A mains-fed fuse monitor rides on the cover of a 500 V fuse switch, and this part is the back of its housing and carries its board; 20,000 a year, at up to 40 °C. From the middle fuse's centre and forward from the cover's face, the lid's 100 x 85 mm edge, from 1 up to 84 down, meets it 8 forward with a rebate 1.3 mm deep that begins 1.3 mm in from the lid's outside, and the board lies 16 forward, with a relay that needs 31 x 14.5 mm down to the cover (27.5 right, 57 down). Four 3.5 mm screws pass from the cover to the lid, 33.5 either side at 14.5 down and 40.5 either side at 71 down; three lead pairs, 1.7 mm across, enter 33.5 either side, 40 down; a pen presses a button 8 right and a plug is pushed in 36 right, both 34 down; a window's catch behind, 6 mm wide, needs 0.4 mm, 6.5 left, below 73 down.

The board is fed from the mains, so the tray is a closed insulating shell with openings only toward the cover. I mould it in PC-ABS V0, with a 2 mm floor and 2.4 mm walls. A lip 1.2 mm high enters the lid's rebate and aligns the two halves.

Four hollow posts, 7.6 mm across, hold the board 16 mm from the cover and let the screws through to the lid, so one set of screws joins cover, tray, board and lid. Two thin posts support the board near the button and the plug, where it is pushed.

The relay needs the full 16 mm, so the floor is cut away below it. Two slots of 13 x 8 mm let the leads in. Three clips, with gaps of 1.6 mm, pinch the 1.7 mm pairs and keep them in place. A relief 0.4 mm deep in the back gives the window's catch its room and still leaves 1.6 mm of floor.

CAD program (FreeCAD, mm):

```python
"""Monitor tray. x runs right and y up from the middle fuse's centre; z runs forward, and the cover's face is at z = 127."""

import math

import FreeCAD as App
import Part
from FreeCAD import Vector

SIDES = (-1, 1)
DRAFT = 0.6
FRONT = 127
DETENT_X = -6.5
DETENT_W = 6
DETENT_ROOT = -73
LEAD_X = 33.5
LEAD_Y = -40
LEAD_SLOT = (13, 8)
PAIR_D = 1.7
TRAY_CLIPS = ((-22, -22), (20, -34), (20, -26))
CLIP_H = 6
BOX_HALF = 50
BOX_Y = (-84, 1)
BOX_SEAM = 135
LAMP_Y = -34
TEST_X = 8
BOARD_Z = 143
BOX_SCREWS = [(s * x, y) for s in SIDES for x, y in ((33.5, -14.5), (40.5, -71))]
BOARD_POSTS = ((TEST_X, LAMP_Y + 4), (42, LAMP_Y))
RELAY_AT = (27.5, -57)
RELAY_ROOM = (31, 14.5)


def shrinkage(height, draft):
    return height * math.tan(math.radians(draft))


def pad(xs, ys, zs, draft=DRAFT):
    """A drafted block. Its sizes hold at the first value along z, and it tapers toward the second."""
    (x0, x1), (y0, y1) = sorted(xs), sorted(ys)
    wires = []
    for z, d in ((zs[0], 0), (zs[1], shrinkage(abs(zs[1] - zs[0]), draft))):
        corners = [(x0 + d, y0 + d), (x1 - d, y0 + d), (x1 - d, y1 - d), (x0 + d, y1 - d)]
        wires.append(Part.makePolygon([Vector(x, y, z) for x, y in corners + corners[:1]]))
    return Part.makeLoft(wires, True, True)


def block(xs, ys, zs):
    return Part.makeBox(xs[1] - xs[0], ys[1] - ys[0], zs[1] - zs[0], Vector(xs[0], ys[0], zs[0]))


def posts(places, d, zs, draft=DRAFT):
    """Drafted round bosses or holes along z."""
    height = zs[1] - zs[0]
    return [Part.makeCone(d / 2, d / 2 - shrinkage(height, draft), height, Vector(x, y, zs[0])) for x, y in places]


def about(middle, width):
    return middle - width / 2, middle + width / 2


def twin(z, *corners):
    """A closed wire that is symmetric about x = 0, from its right half."""
    points = [*corners, *[(-x, y) for x, y in reversed(corners) if x], corners[0]]
    return Part.makePolygon([Vector(x, y, z) for x, y in points])


def lead_clip(place, z, gap):
    """Two prongs that pinch leads which run along x"""
    prongs = [pad((-2, 2), (s * (gap / 2 - 0.05), s * (gap / 2 + 1.3)), (0, CLIP_H)) for s in SIDES]
    return [prong.translated(Vector(*place, z)) for prong in prongs]


def box_section(z, half, low, high, inset=0, corner=4, shrink=0):
    """The box's outline at z. shrink moves every side in by the same distance, for draft."""
    half, low, high = half - inset - shrink, low + inset + shrink, high - inset - shrink
    corner = corner - 0.6 * inset - (2 - math.sqrt(2)) * shrink
    return twin(z, (half - corner, low), (half, low + corner), (half, high - corner), (half - corner, high))


def box_body(top, bottom, inset=0, draft=1):
    """A solid with the box's outline, which tapers toward the cover."""
    return Part.makeLoft([
        box_section(top, BOX_HALF, *BOX_Y, inset),
        box_section(bottom, BOX_HALF, *BOX_Y, inset, shrink=shrinkage(top - bottom, draft)),
    ], True, True)


def slot(x, y, z, length, width, height):
    """A round-ended slot, long in y."""
    r, reach = width / 2, (length - width) / 2
    right_low, right_high = Vector(x + r, y - reach, z), Vector(x + r, y + reach, z)
    left_low, left_high = Vector(x - r, y - reach, z), Vector(x - r, y + reach, z)
    wire = Part.Wire([
        Part.LineSegment(right_low, right_high).toShape(),
        Part.Arc(right_high, Vector(x, y + length / 2, z), left_high).toShape(),
        Part.LineSegment(left_high, left_low).toShape(),
        Part.Arc(left_low, Vector(x, y - length / 2, z), right_low).toShape(),
    ])
    return Part.Face(wire).extrude(Vector(0, 0, height))


floor = FRONT + 2
tray = box_body(BOX_SEAM, FRONT)
lip = Part.Face(box_section(BOX_SEAM, BOX_HALF, *BOX_Y, 1.4)).extrude(Vector(0, 0, 1.2))
tray = tray.fuse(lip)
tray = tray.cut(box_body(BOX_SEAM + 1.2, floor, 2.4))

added = posts(BOX_SCREWS, 7.6, (floor, BOARD_Z))
added += posts(BOARD_POSTS, 3.2, (floor, BOARD_Z))
for place in TRAY_CLIPS:
    added += lead_clip(place, floor, PAIR_D)
tray = tray.multiFuse(added).removeSplitter()

cuts = posts(BOX_SCREWS, 4.2, (FRONT, BOARD_Z))
cuts.append(block(*map(about, RELAY_AT, RELAY_ROOM), (FRONT, floor)))
cuts.append(block(about(DETENT_X, DETENT_W + 2), (BOX_Y[0], DETENT_ROOT), (FRONT, FRONT + 0.4)))  # room for the middle window's detent
cuts += [slot(s * LEAD_X, LEAD_Y, FRONT, *LEAD_SLOT, 2) for s in SIDES]
tray = tray.cut(cuts)

result = tray.removeSplitter()
Part.show(result)
```
